Sixty thousand of these covers a year close the underside of a small helicopter servo. With the underside as height 0 and x from its middle, the case above starts at 6.5, measures 19.8 × 8.4 mm, and has a lip along each long side, 15.7 mm long and reaching 0.6 down; the two measure 7.05 mm over their outer faces. A circuit board, 17.8 × 6.6 × 0.8 mm with its corners rounded to 3.0 mm, has its lower face at 2.5 and must be pressed up against posts at x −2.5 and 2.45 near both long edges. Four screws, 0.9 × 16 mm with 1.5 mm heads, enter from below at (±8.85, ±3.2), and their tips must reach height 17. A flat lead of three 0.6 mm cores leaves on edge through the +x end, close to the floor, and is already soldered to the board when the cover goes on. It comes with a plug, 5.2 × 2.9 mm across, on its outer end, so its bare end is passed through the cover before it is soldered. Dust should stay out.

A lidless box with thin walls and some holes suits a nylon moulding with 1° of draft. The walls are 0.65 mm and the floor 0.7 mm, so the lips above fit inside with 0.05 mm of play in width and cover the seam's long sides against dust.

The screws are 16 mm long and must reach 17, so their heads sit 1.0 mm up in corner recesses; the floor steps up over these. Ledges on the long walls rise to 2.64, which is 0.14 mm into the board's place. The screws crush them by that much, which clamps a board of nominal thickness against the posts. But 0.8 mm boards commonly vary by ±10%, and one of 0.72 mm would lie 0.04 mm clear of ledges that ended at 2.54. At 2.64 they are crushed by 0.06 mm under the thinnest board and 0.22 mm under the thickest. They stand only under the posts, as a ledge with no post above it would bend the board.

The lead's slot is 1.1 mm wide and 2.7 mm high, for a ribbon 0.6 × 1.8 mm. It runs on 2.6 mm into the underside, which leaves an opening to shoot glue behind the end wall. The cover slides up the lead in assembly.

CAD program (FreeCAD, mm):

```python
"""Bottom cover. z = 0 is the underside."""

import math

import FreeCAD as App
import Part
from FreeCAD import Vector

CASE_L = 19.8
CASE_W = 8.4
CORNER_R = 0.5
INSIDE_R = 0.25
DRAFT = 0.5
SEAM_Z = 6.5
DECK_Z = 14.5
SCREW_PITCH_X, SCREW_PITCH_Y = 17.7, 6.4
SCREW_HOLE_D = 1.0
SCREW_BOSS_D = 1.9
DECK_T = 1.1
POST_X = (-2.5, 2.45)
SEAT_Z = DECK_Z - DECK_T
BOTTOM_DRAFT, BOTTOM_EDGE_R = 1, 0.25
BOTTOM_WALL, FLOOR_T = 0.65, 0.7
RECESS, RECESS_DEPTH, RECESS_R = 2.65, 1.0, 1.3
SLOT_W, SLOT_H, SLOT_L = 1.1, 2.7, 2.6
FLOOR_DIMPLE_D, FLOOR_DIMPLE_DEPTH, FLOOR_GATE_D = 2.5, 0.2, 0.9
LEDGE_X, LEDGE_Y, LEDGE_T, LEDGE_CRUSH = POST_X, 2.9, 0.6, 0.14  # the case screws crush them against the board, by 0.06 even if it is 10% thin
MOTOR_L = 10
WASHER_T = 0.1
BOARD_T = 0.8
BOARD_TOP_Z = SEAT_Z - MOTOR_L - WASHER_T
BOARD_Z = BOARD_TOP_Z - BOARD_T


def inset(height, taper):
    return abs(height) * math.tan(math.radians(taper))


def grid(pitch_x, pitch_y):
    return [Vector(x * pitch_x / 2, y * pitch_y / 2, 0) for x in (-1, 1) for y in (-1, 1)]


def screw_places():
    return grid(SCREW_PITCH_X, SCREW_PITCH_Y)


def rectangle(length, width, radius, z):
    """A wire centred on the z axis, with rounded corners if radius is not 0."""
    x, y, r = length / 2, width / 2, radius
    if r == 0:
        return Part.makePolygon([Vector(-x, -y, z), Vector(x, -y, z), Vector(x, y, z), Vector(-x, y, z), Vector(-x, -y, z)])
    k = r * (1 - math.sqrt(0.5))
    return Part.Wire([
        Part.LineSegment(Vector(-x + r, -y, z), Vector(x - r, -y, z)).toShape(),
        Part.Arc(Vector(x - r, -y, z), Vector(x - k, -y + k, z), Vector(x, -y + r, z)).toShape(),
        Part.LineSegment(Vector(x, -y + r, z), Vector(x, y - r, z)).toShape(),
        Part.Arc(Vector(x, y - r, z), Vector(x - k, y - k, z), Vector(x - r, y, z)).toShape(),
        Part.LineSegment(Vector(x - r, y, z), Vector(-x + r, y, z)).toShape(),
        Part.Arc(Vector(-x + r, y, z), Vector(-x + k, y - k, z), Vector(-x, y - r, z)).toShape(),
        Part.LineSegment(Vector(-x, y - r, z), Vector(-x, -y + r, z)).toShape(),
        Part.Arc(Vector(-x, -y + r, z), Vector(-x + k, -y + k, z), Vector(-x + r, -y, z)).toShape(),
    ])


def tapered_block(length, width, radius, z, height, taper):
    """A block from z to z + height that narrows by the taper on the way."""
    d = inset(height, taper)
    end_radius = radius - d if radius else 0
    return Part.makeLoft([
        rectangle(length, width, radius, z),
        rectangle(length - 2 * d, width - 2 * d, end_radius, z + height),
    ], True, True)


def lead_slot():
    """The slot in the bottom cover's end wall and floor."""
    x1 = CASE_L / 2 - SLOT_L + SLOT_W / 2
    x2 = CASE_L / 2 + SLOT_L - SLOT_W / 2
    wires = []
    for r, z in ((SLOT_W / 2, 0), (SLOT_W / 2 - inset(SLOT_H, DRAFT), SLOT_H)):
        wires.append(Part.Wire([
            Part.LineSegment(Vector(x1, -r, z), Vector(x2, -r, z)).toShape(),
            Part.Arc(Vector(x2, -r, z), Vector(x2 + r, 0, z), Vector(x2, r, z)).toShape(),
            Part.LineSegment(Vector(x2, r, z), Vector(x1, r, z)).toShape(),
            Part.Arc(Vector(x1, r, z), Vector(x1 - r, 0, z), Vector(x1, -r, z)).toShape(),
        ]))
    return Part.makeLoft(wires, True, True)


cover = tapered_block(CASE_L, CASE_W, CORNER_R, SEAM_Z, -SEAM_Z, BOTTOM_DRAFT)
recess = tapered_block(2 * RECESS, 2 * RECESS, RECESS_R, RECESS_DEPTH, -RECESS_DEPTH, -2 * DRAFT)
cover = cover.cut([recess.translated(p) for p in grid(CASE_L, CASE_W)])  # recesses for the screws' heads
cover = cover.makeFillet(BOTTOM_EDGE_R, [e for e in cover.Edges if e.CenterOfMass.z < 0.01])

# Room, with steps over the screw recesses, screw bosses and the board's ledges
room = tapered_block(CASE_L - 2 * BOTTOM_WALL, CASE_W - 2 * BOTTOM_WALL, CORNER_R, SEAM_Z, FLOOR_T - SEAM_Z, BOTTOM_DRAFT)
room = room.makeFillet(INSIDE_R, [e for e in room.Edges if e.CenterOfMass.z < FLOOR_T + 0.01])
step_size = 2 * (RECESS + BOTTOM_WALL)
step_height = RECESS_DEPTH + FLOOR_T
step = tapered_block(step_size, step_size, RECESS_R + BOTTOM_WALL, step_height, -step_height, -DRAFT)
room = room.cut([step.translated(p) for p in grid(CASE_L, CASE_W)])
boss = Part.makeCone(SCREW_BOSS_D / 2 + inset(SEAM_Z, DRAFT), SCREW_BOSS_D / 2, SEAM_Z)
room = room.cut([boss.translated(p) for p in screw_places()])
ledge = tapered_block(LEDGE_T, CASE_W - 2 * LEDGE_Y, 0, 0, BOARD_Z + LEDGE_CRUSH, DRAFT)
room = room.cut([ledge.translated(Vector(x, y, 0)) for x in LEDGE_X for y in (-CASE_W / 2, CASE_W / 2)])
room = room.cut(Part.makeCone(FLOOR_DIMPLE_D / 2 + 2 * FLOOR_DIMPLE_DEPTH, FLOOR_DIMPLE_D / 2, FLOOR_DIMPLE_DEPTH, Vector(0, 0, FLOOR_T)))
cover = cover.cut(room)

hole_height = SEAM_Z - RECESS_DEPTH
hole = Part.makeCone(SCREW_HOLE_D / 2, SCREW_HOLE_D / 2 + inset(hole_height, DRAFT), hole_height, Vector(0, 0, RECESS_DEPTH))
cover = cover.cut([hole.translated(p) for p in screw_places()])
cover = cover.cut(lead_slot())
cover = cover.cut(Part.makeCone(FLOOR_DIMPLE_D / 2, FLOOR_DIMPLE_D / 2 - FLOOR_DIMPLE_DEPTH, FLOOR_DIMPLE_DEPTH))
cover = cover.fuse(Part.makeCylinder(FLOOR_GATE_D / 2, FLOOR_DIMPLE_DEPTH / 2, Vector(0, 0, FLOOR_DIMPLE_DEPTH / 2)))

result = cover.removeSplitter()
Part.show(result)
```
